- A robot arm's elbow is open at the back, so that a belt and its motor can go in. This part closes it.
- Datum: the J3 axis, on which the elbow turns; x forward, z up.
- The elbow's flat back face lies at x = -56, 108 mm wide, from z = -42 to +97. Its opening is 76 mm wide, from z = -30 to +91.
- Tapped M4 holes at y ±45, z = -18 and +66.
- The motor's end stands 1 mm out of the opening. Its leads plug in on its underside, inside the elbow.
- The elbow swings between two legs 153 mm apart; keep within 170 mm of the J3 axis.
- It carries no load but knocks, indoors.
- It is taken off for service. 20 a year.

Nothing loads this cover, its form is free, and only 20 a year are needed, so it is laser-sintered in PA12 without any tool.

It starts as wide as the elbow's face and narrows over 54 mm to a smaller flat back. All of it stays within about 120 mm of the J3 axis. The shell is hollowed 2.8 mm inside its outline, with a 2.5 mm back wall, and the open side lets the powder out. The 2.8 mm is measured upright: square to the skin, the steep top is 1.8 mm thick, and 1.5 mm at its break near the back, which can still be sintered.

The four M4 screws would be very long if their heads sat on the back. Each head therefore drops down an 8 mm well to a seat 5 mm from the joint face. Solid columns round the wells carry the clamping. The lower two wells lie where the skin slopes away, so they are opened to the side instead of leaving a thin, broken edge.

Two 10 mm round bosses stand on top.

CAD program (CadQuery, mm):

```python
"""Elbow cover; x = 0 is its joint face, 56 behind the J3 axis."""

import math
import cadquery as cq

CLEAR = {2: 2.4, 2.5: 2.9, 3: 3.4, 4: 4.5, 5: 5.5, 6: 6.6, 8: 9, 10: 11, 12: 13.5, 16: 17.5}

HALF, TOP, BOTTOM, COVER = 54, 97, -42, 54
SCREWS = [(45, -18), (45, 66), (-45, -18), (-45, 66)]
BOSSES_AT, BOSSES_D, BOSSES_TOP = [(-7, 22), (-7, -22)], 10, 99


def elbow_section(x, inset, top, bottom):
    """The elbow's outline square to the x axis, with rounded corners."""
    half, top, bottom = HALF - inset, top - inset, bottom + inset
    corners = [(-half, bottom + 1.5), (0, bottom), (half, bottom + 1.5), (half, top - 1.5), (0, top), (-half, top - 1.5)]
    face = cq.Face.makeFromWires(cq.Wire.makePolygon([cq.Vector(u, v, 0) for u, v in corners], close=True))
    for side, radius in [(-1, 20 - inset), (1, 24 - inset)]:
        ends = [p for p in face.Vertices() if abs(p.X) > 1 and p.Y * side > 0]
        # only the outermost points of this end are its corners
        ends = [p for p in ends if abs(abs(p.X) - half) < 1e-4]
        face = face.fillet2D(radius, ends)
    return face.outerWire().moved(cq.Workplane("YZ", origin=(x, 0, 0)).plane.location)


def elbow_loft(sections):
    return cq.Workplane(obj=cq.Solid.makeLoft([elbow_section(*s) for s in sections], True))


rows = [(0, 0, TOP - 4, BOTTOM), (-10, 0.5, TOP - 9, BOTTOM + 3), (8 - COVER, 5, 48, -26), (-COVER, 12, 42, -28)]
back = cq.Workplane("YZ", origin=(-COVER, 0, 0))

hollow = elbow_loft([(max(x, 2.5 - COVER), inset + 2.8, top, bottom) for x, inset, top, bottom in rows])
hollow = hollow.cut(back.pushPoints([(1.1 * u, v) for u, v in SCREWS]).slot2D(22, 13).extrude(COVER, combine=False))

bosses = cq.Workplane("XY", origin=(0, 0, BOSSES_TOP)).pushPoints(BOSSES_AT).circle(BOSSES_D / 2).extrude(-16)
cover = elbow_loft(rows).union(bosses).cut(hollow)

# screw holes, counterbored from the back
cover = cover.cut(back.pushPoints(SCREWS).circle(CLEAR[4] / 2).extrude(COVER, combine=False))
cover = cover.cut(back.pushPoints(SCREWS).circle(8 / 2).extrude(COVER - 5, combine=False))

# the lower screws' wells open to the side where the skin runs out
wells = [(u + math.copysign(8, u), v) for u, v in SCREWS[::2]]
cover = cover.cut(back.pushPoints(wells).slot2D(24, 8).extrude(COVER - 14, combine=False))

result = cover
```
